On a small walking robot, two hip servos face each other across a deck. Each servo's horn sits in a through cut-out, level with the deck's top, and something must close the pair from above and hold them up.

Requirements, measured from the deck's centreline:
- Fix to the deck with M3 screws at ±10 mm.
- At ±30 mm, take an M2 screw with a 5.4 mm flange that runs down into the servo shaft.
- Cover the horn's 7 mm hub.
- Resist 2.6 N pushing up at either hip when that leg carries the robot.
- Stay within the deck's lobes, 8.5 mm in radius about each hip.
- Offer a few M2 holes for light accessories.
- Indoor use, low cost, 1,500 a year.

From screw to hip the bar is a 20 mm cantilever with 2.6 N at its end, so 52 N·mm at the M3 hole. I try the plainest answer, a strip of 3 mm acrylic, laser-cut.

At 9 mm wide it covers the 7 mm hub with 1 mm to spare on each side. The M3 hole leaves 5.8 mm of width there. The section modulus is 5.8 × 3² / 6 = 8.7 mm³, and the stress about 6 MPa, low for acrylic.

The ends are half-round about the hip screws. That gives 69 mm overall, inside the deck's lobes, with 3.4 mm of sheet round each 2.2 mm hole. The screw flange spreads its clamping over that rim.

Two more holes on each side, 7 and 15 mm in from the hip, are for light accessories. The horn lies right under them and leaves no room for a nut, and an M2 screw would find no thread in another 2.2 mm hole. So these four are cut at 1.6 mm and tapped M2 after the laser, for screws that end within the 3 mm sheet, clear of the horn. The bar is symmetrical, so it can't be fitted the wrong way round.

The part in CadQuery (millimetres):

```python
"""Cross bar."""

import cadquery as cq

T = 3  # acrylic sheet
M3_HOLE = 3.2
M2_HOLE = 2.2
M2_TAP_HOLE = 1.6  # tapped M2, as the horn leaves no room for a nut
HIP_Y = 30
ROW_Y = 10
BAR_W = 9
BAR_SPARES = (7, 15)  # in from each hip axis

result = (
    cq.Workplane("XY")
    .slot2D(2 * HIP_Y + BAR_W, BAR_W, 90)
    .pushPoints([(0, -ROW_Y), (0, ROW_Y)])
    .circle(M3_HOLE / 2)
    .pushPoints([(0, -HIP_Y), (0, HIP_Y)])
    .circle(M2_HOLE / 2)
    .pushPoints([(0, s * (HIP_Y - d)) for s in (-1, 1) for d in BAR_SPARES])
    .circle(M2_TAP_HOLE / 2)
    .extrude(T)
)
```
